- Intermediate gear in the wheel drive of a robot vacuum cleaner. Two identical ones run in series in each of two drives, and each reduces 4:1.
- Each turns on a fixed 2 mm steel pin; all gear centres are 18 mm apart.
- Positions along the axis, from the motor's face: the motor pinion (12 teeth, module 0.6, shift +0.3) spans 2.6 to 6.9 mm, and the output gear (48 teeth, shift −0.3) spans 11.6 to 16.1 mm.
- Bosses leave 2.8 to 11.7 mm for the first gear and 7.3 to 16.2 mm for the second.
- The output gear delivers 0.12 N m in normal work and 0.4 N m at peak, both ways.
- First gear: about 1,275 rpm.
- Closed case, greased once.
- Yearly need: 200,000.

The second gear sets the strength. Its small teeth push the output gear with 0.4 N m / 14.4 mm = 28 N at peak. Over 4.4 mm of shared width, with a form factor of about 0.3, that is 28 / (4.4 x 0.6 x 0.3) = 35 MPa, and about 11 MPa in normal work. Acetal takes this if the tooth roots are rounded, and runs on a steel pin without a bush. Sharp corners there can double the peak to about 70 MPa, more than acetal's strength of about 65 MPa, so the small teeth could crack. All tooth roots are therefore rounded by 0.15 mm, which raises the stress only about 1.4 times: 35 x 1.4 = 49 MPa at peak. The tips of the mating teeth stay 0.15 mm above the roots, which leaves room for this.

Both steps are moulded in one piece: 48 teeth 3.5 mm wide, then 12 teeth 5 mm long. The total of 8.5 mm leaves 0.4 mm of end play. Opposite shifts of 0.3 keep the small teeth from being undercut and hold the 18 mm centres.

The large wheel is thinned by 0.8 mm on each face between hub and rim, which evens out the wall and limits sink. The 2.15 mm bore turns freely on the pin.

The model, in build123d:

```python
"""Step gear. Its z = 0 is the free face of the large wheel, and +z points away from the motor.

That face lies 3 mm from the motor's face on the first gear and 7.5 mm on the second.
"""

import math
from build123d import *

DRAFT = 0.6
SIDES = (1, -1)
WHEEL_MODULE, PINION_TEETH, WHEEL_TEETH, SHIFT = 0.6, 12, 48, 0.3
ROOT_R = 0.15                                     # sharp roots could crack at peak load


def polar(r, angle, about=(0, 0)):
    return about[0] + r * math.cos(math.radians(angle)), about[1] + r * math.sin(math.radians(angle))


def lean(height):
    return height * math.tan(math.radians(DRAFT))


def disc(r, *spots):
    with BuildSketch() as s:
        with Locations(*(spots or [(0, 0)])):
            Circle(r)
    return s.sketch


def blend(sketch, r, *corners):
    """Rounds the corners that lie nearest to these spots."""
    face = sketch.face()
    return Sketch([face.fillet_2d(r, [face.vertices().sort_by_distance((*c, 0))[0] for c in corners])])


def poly(*points):
    """A polygon; a third number rounds that corner."""
    face = Face(Wire.make_polygon([p[:2] for p in points]))
    sketch = Sketch([face if face.normal_at().Z > 0 else Face(Wire.make_polygon([p[:2] for p in points[::-1]]))])
    for p in points:
        if len(p) > 2 and p[2]:
            sketch = blend(sketch, p[2], p[:2])
    return sketch


def gear(module, teeth, shift, phase=0):
    """Involute teeth of 20 degrees with rounded roots, each thinned by 0.1 module for backlash; phase in pitches."""
    pitch, pressure = module * teeth / 2, math.radians(20)
    base, tip, root = pitch * math.cos(pressure), pitch + module * (1 + shift), pitch - module * (1.25 - shift)
    involute = lambda a: math.tan(a) - a
    half = lambda r: math.degrees((math.pi / 2 + 2 * shift * math.tan(pressure) - 0.1) / teeth + involute(pressure) - involute(math.acos(min(base / r, 1))))
    start, edges = max(base, root + 1.3 * ROOT_R), []  # below this the flank is straight, with room for the root's radius
    for k in range(teeth):
        mid = (k + phase) * 360 / teeth
        for way in SIDES:
            edges.append(Edge.make_three_point_arc(*[polar(r, mid + way * half(r)) for r in (start, 0.6 * start + 0.4 * tip, tip)]))
            edges.append(Edge.make_line(polar(root, mid + way * half(root)), polar(start, mid + way * half(start))))
        edges.append(Edge.make_line(polar(tip, mid - half(tip)), polar(tip, mid + half(tip))))
        edges.append(Edge.make_line(polar(root, mid + half(root)), polar(root, mid + 360 / teeth - half(root))))
    face = Face(Wire(edges))
    return Sketch([face.fillet_2d(ROOT_R, [v for v in face.vertices() if math.hypot(v.X, v.Y) < root + 0.01])])


def prism(sketch, z0, z1, draft=DRAFT):
    """The sketch extruded from z0 to z1, narrowing toward z1 by the draft."""
    solids = []
    for face in sketch.faces():
        solid = Solid.extrude(Pos(0, 0, z0) * face, (0, 0, z1 - z0))
        if draft:
            walls = [f for f in solid.faces() if abs(f.normal_at().Z) < 0.01]
            solid = solid.draft(walls, Plane((0, 0, z0), z_dir=(0, 0, z1 - z0)), draft)
        solids.append(solid)
    return solids[0] if len(solids) == 1 else Part(solids)


def turned(*profile):
    """A profile (r, z) revolved about z."""
    return Solid.revolve((Plane.XZ * poly(*profile)).face(), 360, Axis.Z)


def pad(sketch, z0, z1, draft=DRAFT, on=Plane.XY):
    add(on * prism(sketch, z0, z1, draft))


def pocket(sketch, z0, z1, draft=DRAFT, on=Plane.XY):
    add(on * prism(sketch, z0, z1, draft), mode=Mode.SUBTRACT)


def cut(*solids):
    add(list(solids), mode=Mode.SUBTRACT)


def seat(d, spots, mouth, floor, lead=0.3, draft=False):
    """Bores with a lead-in chamfer at the mouth."""
    way = math.copysign(1, floor - mouth)
    bore = turned((0, mouth), (d / 2 + lead, mouth), (d / 2, mouth + way * lead), (d / 2 - draft * lean(abs(floor - mouth)), floor), (0, floor))
    cut(*[Pos(*spot) * bore for spot in spots])


def web(r0, r1, z0, z1, depth=0.8):
    """Thins a gear wheel from both faces."""
    pocket(disc(r1) - disc(r0), z0, z0 + depth, 0)
    pocket(disc(r1) - disc(r0), z1, z1 - depth, 0)


with BuildPart() as p:
    pad(gear(WHEEL_MODULE, WHEEL_TEETH, -SHIFT, 0.5), 0, 3.5, 0)
    web(5, 11.8, 0, 3.5)
    pad(gear(WHEEL_MODULE, PINION_TEETH, SHIFT), 3.5, 8.5, 0)
    seat(2.15, [(0, 0)], 0, 8.5, 0.2)

result = p.part
```
